Enclose a gear motor that sticks out of the back of a gearbox on a sewer robot. It will be under water at times, so it has to seal to IP67.

All lengths run back from the motor's mounting face.
- The motor is 42 mm across and 140 mm long, and is held by the gearbox. Leave at least 10 mm behind it for its lead.
- The gearbox has a bore for you: 46.8 mm for the first 7 mm, then 48.2 mm for another 14. The mouth of the narrower part has a 0.5 mm chamfer.
- Two M4 set screws come in radially through the wider bore, 16 mm from the face, and hold the enclosure. Their holes have sharp edges, and whatever seals the joint must get past them unharmed.
- A plug, made to suit, will be glued 6 mm deep into the rear end.

Three a year.

Round motor, round bore: a turned 6061 tube, black anodised, 48 mm outside with a 2.5 mm wall. The 43 mm bore leaves 0.5 mm round the motor. At 158 mm long, less the plug's 6, it has 12 mm for the lead.

The seal must not be cut on its way in. So the front 7.5 mm steps down to 46.6 mm and carries a 1 mm O-ring in a groove 45.2 mm across. The ring stands 47.2 mm outside and passes the set screw holes in the 48.2 mm bore with 0.5 mm to spare. Only in the last 7 mm does it meet the 46.8 mm bore, where the gap is 0.8 mm and squeezes the cord by a fifth.

Under the groove the wall is 1.1 mm. That is acceptable there, because the gearbox surrounds it. The set screws bear on the full wall further back.

CAD program (build123d, mm):

```python
"""Motor can."""

from build123d import *

LEAD_IN = 0.5  # chamfer of the front edge; the can's step also stays this far behind the step in the bore
CAN_D = 48
CAN_WALL = 2.5
CAN_L = 158
CAN_SPIGOT_D = 46.6
CAN_SPIGOT_L = 7
CAN_GROOVE_D = CAN_SPIGOT_D - 1.4
CAN_GROOVE = (-3.5, -2)


def outline(plane, *corners, finish=fillet):
    """A polygon; a third number rounds that corner."""
    points = [corner[:2] for corner in corners]
    clockwise = sum(a[0] * b[1] - b[0] * a[1] for a, b in zip(points, points[1:] + points[:1])) < 0
    with BuildSketch(plane) as sketch:
        Polygon(*(points[::-1] if clockwise else points), align=None)
        for corner in corners:
            if len(corner) == 3 and corner[2]:
                finish(sketch.vertices().sort_by_distance((*corner[:2], 0))[0], corner[2])
    return sketch.sketch


def half_section(*corners):
    """The section of a turned piece as (radius, z); a third number chamfers that corner."""
    return outline(Plane.XZ, *corners, finish=chamfer)


r, spigot, floor, (rear, front), step = CAN_D / 2, CAN_SPIGOT_D / 2, CAN_GROOVE_D / 2, CAN_GROOVE, -CAN_SPIGOT_L - LEAD_IN
with BuildPart() as can:
    revolve(half_section((r - CAN_WALL, 0), (spigot, 0, LEAD_IN), (spigot, front), (floor, front), (floor, rear), (spigot, rear), (spigot, step), (r, step, 0.3), (r, -CAN_L, 0.3), (r - CAN_WALL, -CAN_L, 0.3)), Axis.Z)

result = can.part
```
